In a robot's elbow this gear carries the drive from a motor pinion of 33 teeth to a reducer wheel of 47, both module 1 with 20° teeth that reach from 5 to 21 mm above the seat of a fixed stud, and with their axes 47.5 and 54.5 mm from the stud on opposite sides. It turns on two 6002 bearings (15 x 32 x 9 mm) that lie on the stud from 2 to 11 and from 12 to 21 mm above that seat, in a grease-filled chamber 84 mm across and 24 mm deep. Each mesh carries up to 870 N in either direction at up to 2,150 rpm, and the yearly need is 1,000.

The centre distances settle the tooth count: 47.5 - 16.5 and 54.5 - 23.5 both leave a pitch radius of 31 mm, so 62 teeth of module 1.

The teeth run over the full 19 mm of the blank, from 2 to 21 mm, and cover both 16 mm mates. That keeps the gear a plain ring which is hobbed in one pass. 16MnCr5 is case-hardened for the flanks, and the bearing seats are ground afterwards.

The two tooth forces act on opposite sides but push the same way, so the bearings share 1.74 kN. That load stands still while the outer rings turn with the gear, and a loose ring would creep. Both seats are therefore 31.98 mm, a press fit for the 32 mm rings. A rib 1 mm wide with a 29 mm bore keeps the rings apart by the same 1 mm as on the stud. Between seat and tooth root 13.8 mm of steel remains.

CAD program (build123d, mm):

```python
"""J3 idler."""

import math
from typing import NamedTuple
from build123d import *

Z = Vector(0, 0, 1)


def polar(radius, angle):
    return radius * math.cos(math.radians(angle)), radius * math.sin(math.radians(angle))


def stepped(outside, inside=None):
    """The half section of a turned piece, from its steps (diameter, from, to) along Z; a cone joins steps that don't meet."""
    inside = inside or [(0, outside[0][1], outside[-1][2])]
    outer, inner = ([(d / 2, z) for d, *span in steps for z in span] for steps in (outside, inside))
    return outer + inner[::-1]


class Spur(NamedTuple):
    """A spur gear about Z: where its teeth begin and end, and its blank's half section (radius, z)."""
    module: float
    teeth: int
    span: tuple
    blank: list
    bore: float = 0  # keyed

    @property
    def tip(self):
        return self.module * (self.teeth / 2 + 1)

    @property
    def hub(self):
        return max(z for radius, z in self.blank if radius == self.bore / 2)


CLEARANCE = {3: 3.4, 4: 4.5, 5: 5.5, 6: 6.6, 8: 9, 10: 11, 12: 13.5, 16: 18}  # ISO 273
COUNTERBORE = {4: 8, 5: 9.5, 6: 11, 8: 14, 10: 17.5, 16: 32}
KEY = {8: (2, 0.8, 1), 10: (3, 1.2, 1.4), 12: (4, 1.5, 1.8), 14: (5, 2, 2.3), 19: (6, 2.5, 2.8), 24: (8, 3, 3.3)}  # DIN 6885: width, height over the shaft, depth in the hub
KEY[20] = KEY[12]  # for a hollow shaft, whose wall takes the smaller key
BEARING = {628: (8, 24, 8), 6002: (15, 32, 9), 6900: (10, 22, 6), 6800: (10, 19, 5), 6804: (20, 32, 7), 6004: (20, 42, 12), 6713: (65, 80, 7), 1918: (90, 125, 18)}
ROLLER_BEARING = 1918
TIGHT = 0.01
SNUG = 0.02
HOUSING = {size: outside - (SNUG if outside > 30 else TIGHT) for size, (_, outside, _) in BEARING.items()}
HOUSING[ROLLER_BEARING] = BEARING[ROLLER_BEARING][1] - 0.09  # S7, for a bearing fitted into a warmed aluminium housing, which grips it up to 90 C
GASKET = 1
MAIN_IDLER_SPAN, MAIN_IDLER_SEATS = (2, 21), [(HOUSING[6002], 2, 11), (HOUSING[6002], 12, 21)]  # above the stud's seat
MAIN_IDLER_BORE = [MAIN_IDLER_SEATS[0], (29, MAIN_IDLER_SEATS[0][2], MAIN_IDLER_SEATS[1][1]), MAIN_IDLER_SEATS[1]]
J3_IDLER = Spur(1, 62, MAIN_IDLER_SPAN, stepped([(64, *MAIN_IDLER_SPAN)], MAIN_IDLER_BORE))
BACKLASH = 0.05


def outline(points, plane=Plane.XY):
    """A sketch through corners (x, y) or (x, y, radius)."""
    with BuildSketch(plane) as sketch:
        with BuildLine():
            Polyline(*[p[:2] for p in points], close=True)
        make_face()
        for x, y, radius in (p for p in points if len(p) > 2):
            fillet(sketch.vertices().sort_by_distance((x, y, 0))[0], radius)
    return sketch.sketch


def prism(points, plane, height, taper=0, mode=Mode.ADD):
    face = outline(points, plane).face()
    extrude(face if face.normal_at().dot(plane.z_dir) > 0 else -face, height, taper=taper, mode=mode)


def turned(points, plane=Plane.XY, mode=Mode.ADD):
    """Revolves a half section (radius, height) about the plane's normal."""
    revolve(outline(points, Plane(plane.origin, plane.x_dir, -plane.y_dir)), Axis(plane.origin, plane.z_dir), mode=mode)


def band(inner, outer, low, high):
    return [(inner, low), (outer, low), (outer, high), (inner, high)]


def broken(points, size=0.5, keep=None):
    """A half section with a chamfer on each square outside corner, but for those at the radius to keep."""
    sense = sum(a[0] * b[1] - a[1] * b[0] for a, b in zip(points, points[1:] + points[:1]))
    out = []
    for before, corner, after in zip(points[-1:] + points[:-1], points, points[1:] + points[:1]):
        a, b = Vector(*before[:2]) - Vector(*corner[:2]), Vector(*after[:2]) - Vector(*corner[:2])
        if len(corner) == 2 and corner[0] not in (0, keep) and b.cross(a).Z * sense > 0 and abs(a.dot(b)) < 1e-6 and min(a.length, b.length) > 2.2 * size:
            out += [(corner[0] + size * way.X, corner[1] + size * way.Y) for way in (a.normalized(), b.normalized())]
        else:
            out.append(corner)
    return out


def sunk(face, spots, steps):
    """The same stepped hole at each spot; a step is (diameter, from, to) along the face's normal."""
    with BuildPart() as cutter:
        turned([(0, steps[0][1]), *[(d / 2, z) for d, *span in steps for z in span], (0, steps[-1][2])])
    with Locations(*[face.location * Pos(x, y) for x, y in spots]):
        add(cutter.part, mode=Mode.SUBTRACT)


def cleared(*joints, counterbore=0):
    for bolts in joints:
        head = [(COUNTERBORE[bolts.m], bolts.grip, bolts.grip + counterbore)] if counterbore else []
        sunk(bolts.face, bolts.spots, [(CLEARANCE[bolts.m], -GASKET, bolts.grip), *head])


def keyway(bore, low, high):
    width, _, depth = KEY[bore]
    prism(band(0, bore / 2 + depth, -width / 2, width / 2), Plane.XY.offset(low), high - low, mode=Mode.SUBTRACT)


def half_gap(module, teeth, radius, backlash=BACKLASH):
    """Half the angle, in degrees, of the gap between two involute teeth of 20 degrees."""
    pitch, pressure = module * teeth / 2, math.radians(20)
    roll = math.acos(min(pitch * math.cos(pressure) / radius, 1))
    return math.degrees((math.pi * module / 2 + backlash) / (2 * pitch) + math.tan(roll) - roll - math.tan(pressure) + pressure)


def toothed(gear):
    """Turns a spur gear's blank, and cuts its teeth and its keyway; one tooth lies on +X."""
    root, top = gear.tip - 2.25 * gear.module, gear.tip + 0.3
    flank = [polar(r, half_gap(gear.module, gear.teeth, r)) for r in (root, (root + top) / 2, top)]
    other = [(x, -y) for x, y in flank]
    with BuildSketch() as gap:
        with BuildLine():
            ThreePointArc(*flank)
            ThreePointArc(*other)
            Line(flank[0], other[0])
            Line(flank[2], other[2])
        make_face()
    with BuildSketch(Plane.XY.offset(gear.span[0])) as gaps:
        with PolarLocations(0, gear.teeth, 180 / gear.teeth):
            add(gap.sketch)
    turned(broken(gear.blank, keep=gear.tip))
    extrude(gaps.sketch, gear.span[1] - gear.span[0], dir=Z, mode=Mode.SUBTRACT)
    if gear.bore:
        keyway(gear.bore, 0, gear.hub)


gear = J3_IDLER
bolts = None

with BuildPart() as wheel:
    toothed(gear)
    if bolts:
        cleared(bolts._replace(face=Plane.XY))

result = wheel.part
```
